- First-stage wheel of a hand hoist: takes 102 N m at about 8 rpm from a small drive pinion and passes it to its own shaft.
- Two such wheels mesh with the same pinion from opposite sides. A fitter must be able to push each on in any spline position and find it in mesh.
- Datum: the shoulder on the shaft that the wheel rests against.
- Shaft: seven teeth of module 2.5, 25°, shift +0.4, turned down to 20 mm, from 0 to 9.5 mm.
- Drive pinion: 7 teeth, module 1.5, 25°, shift +0.55, centres 47 mm, teeth from −0.5 to 12.5 mm. Ratio 8.
- A fixed bush, 24 mm across, reaches in to 9.9 mm; its 38 mm flange starts at 13 mm.
- The cover leaves 43 mm of radius.
- Greased. Yearly need: 6,000.

A ratio of 8 on a seven-tooth pinion means 56 teeth. That is also eight for each of the shaft's seven spline teeth, so moving the wheel by one spline tooth shifts it by whole teeth, and every position meshes.

A profile shift of −0.71 brings the pair to 47 mm centres: 1.5 × (31.5 + 0.55 − 0.71) = 47.0. The tip diameter of 84.9 mm stays inside the cover.

The wheel is 12 mm wide. A recess 26 mm across and 2.5 mm deep makes room for the bush, which keeps the wheel on its shaft with 0.4 mm of play. The spline is 9.5 mm long and its flanks carry about 102,000 / (8.75 × 7 × 2.5 × 9.5) = 70 MPa.

It is made of 20MnCr5: turned, broached, hobbed on a splined arbor so that teeth and spline stay in step, then case-hardened.

The model, in CadQuery:

```python
"""Gear wheel."""

import math
import cadquery as cq

PRESSURE_ANGLE = 25
BACKLASH = 0.08
GEAR_WHEEL = (1.5, 56, -0.71, 84.9)
LOAD_PINION = (2.5, 7, 0.4, 23.4)
WHEEL_W = 12
PINION_SEAT = 20
WHEEL_BORE = 15
BUSH_FLANGE = 24


def polar(radius, angle):
    return radius * math.cos(angle), radius * math.sin(angle)


def root_radius(gear):
    module, count, shift, _ = gear
    return module * (count / 2 - 1.25 + shift)


def tooth_gap(gear, backlash=BACKLASH):
    """A gap on +x as the hob cuts it: a rounded root and involute flanks."""
    module, count, shift, tip = gear
    slope, pitch, root = math.radians(PRESSURE_ANGLE), module * count / 2, root_radius(gear)
    corner = module * (math.pi / 4 - 1.25 * math.tan(slope)) + backlash / 2
    reach = (pitch - root) / math.tan(slope)
    flank = []
    for k in range(4):
        y = reach * k / 3
        flank.append(polar(math.hypot(root, y), math.atan2(y, root) + (corner - y) / pitch))
    narrow = (math.pi / 2 - 2 * shift * math.tan(slope) + backlash / module) / count - math.tan(slope) + slope
    start = math.hypot(root, reach)
    radii = [start + (tip / 2 + 0.1 - start) * k / 6 for k in range(1, 7)]
    rolls = [math.acos(pitch * math.cos(slope) / r) for r in radii]
    flank += [polar(r, narrow + math.tan(roll) - roll) for r, roll in zip(radii, rolls)]
    other_flank = [(x, -y) for x, y in reversed(flank)]
    return (
        cq.Workplane("XY")
        .spline(flank)
        .lineTo(tip / 2 + 1, flank[-1][1])
        .lineTo(tip / 2 + 1, -flank[-1][1])
        .lineTo(*other_flank[0])
        .spline(other_flank)
        .threePointArc((root, 0), flank[0])
        .close()
    )


def toothed(gear, backlash=BACKLASH):
    """A spur gear as wide as the wheel, with a tooth on +x."""
    _, count, _, tip = gear
    gap = tooth_gap(gear, backlash).extrude(WHEEL_W).val()
    gaps = (
        cq.Workplane("XY")
        .polarArray(0, 180 / count, 360, count)
        .eachpoint(lambda loc: gap.moved(loc))
    )
    return cq.Workplane("XY").circle(tip / 2).extrude(WHEEL_W).cut(gaps)


WHEEL_HUB, WHEEL_RECESS = WHEEL_W - 2.5, BUSH_FLANGE + 2  # the cover's bush reaches into the wheel


def pinion_spline():
    bore = cq.Workplane("XY").circle(WHEEL_BORE / 2).extrude(WHEEL_W)
    return toothed((*LOAD_PINION[:3], PINION_SEAT + 0.3), backlash=0).union(bore)


recess = (
    cq.Workplane("XY", origin=(0, 0, WHEEL_HUB))
    .circle(WHEEL_RECESS / 2)
    .extrude(WHEEL_W - WHEEL_HUB)
)

result = toothed(GEAR_WHEEL).cut(pinion_spline()).cut(recess)
```
